- Joins the moving end of a welded bellows to a lifting shaft. Vacuum is inside the bellows, air outside.
- Heights count from the flat top of the lever that carries the shaft; the part rests there.
- Shaft: 42.95 across, then a shoulder at 30° to the axis that reaches 46 at height 11. An R5 blend lies between heights 7.0 and 9.5. The shaft comes in from above, and its shoulder traps the part.
- Bellows: 73 outside, 53 bore, diaphragms 0.12 thick. The outer rim of the last one, at height 2, needs a leak-tight joint.
- The shaft must come out without breaking that joint.
- Bake 120 °C, no trapped gas; 120 a year.

The bellows needs a welded joint and the shaft a removable one, so this ring has a weld lip outside and an O-ring inside. It is 316L, which welds cleanly, turned from hollow bar with hub, bore and groove in one chucking so that they run true.

A 0.12 mm diaphragm can't be fused to a thick flange without burning. The rim is therefore cut back from below to a lip 0.3 thick and 1.5 long, flush with the bellows at 73.

The hub is 51 across, 1 mm clear inside the bellows. Its 43 mm bore has a groove 1.95 deep for a 2.5 mm ring, a squeeze of about 21%. The 30° seat at the top takes the shaft's shoulder. Below it the bore opens to 44.5 to clear the R5 blend, and a 1.5 mm hole vents that space into the vacuum.

The model, in CadQuery:

```python
"""Bellows collar. Its hub, with the shaft's seal, stands inside the bellows. A vented relief clears the blend under the shaft's shoulder."""

import math
import cadquery as cq

BREAK = 0.5
SHAFT_D = 46
TAIL_D = 43
CONE = 30
BELLOWS_OD = 73
LIP_T, LIP_W, LIP_RELIEF = 0.3, 1.5, 1.7  # the weld lip for the bellows' last diaphragm, and the step below it
HUB_H = LIP_T + LIP_RELIEF
COLLAR_D = 51
COLLAR_H = 11
COLLAR_RING_H = 4
COLLAR_GROOVE = (3.1, 1.95)
COLLAR_RELIEF_D, COLLAR_RELIEF_H, COLLAR_VENT_D, COLLAR_VENT_H = 44.5, 6.8, 1.5, 8.6


def cone_height(d):
    """Where the shaft's shoulder has that diameter, over the collar's underside."""
    return COLLAR_H - (SHAFT_D - d) / 2 / math.tan(math.radians(CONE))


bore, relief, hub, lip = TAIL_D / 2, COLLAR_RELIEF_D / 2, COLLAR_D / 2, BELLOWS_OD / 2
groove_w, groove_depth = COLLAR_GROOVE

# (radius, z) corners
outline = [
    (bore, BREAK),
    (bore + BREAK, 0),
    (lip - LIP_W, 0),
    (lip - LIP_W, LIP_RELIEF),
    (lip, LIP_RELIEF),
    (lip, HUB_H),
    (hub, HUB_H),
    (hub, COLLAR_H),
    (SHAFT_D / 2, COLLAR_H),
    (relief, cone_height(COLLAR_RELIEF_D)),
    (relief, COLLAR_RELIEF_H + relief - bore),
    (bore, COLLAR_RELIEF_H),
    (bore, COLLAR_RING_H + groove_w / 2),
    (bore + groove_depth, COLLAR_RING_H + groove_w / 2),
    (bore + groove_depth, COLLAR_RING_H - groove_w / 2),
    (bore, COLLAR_RING_H - groove_w / 2),
]
collar = cq.Workplane("XZ").polyline(outline).close().revolve(360, (0, 0, 0), (0, 1, 0))

# The vent runs out through one side only
vent = cq.Workplane("YZ", origin=(0, 0, COLLAR_VENT_H)).circle(COLLAR_VENT_D / 2).extrude(lip)

result = collar.cut(vent)
```
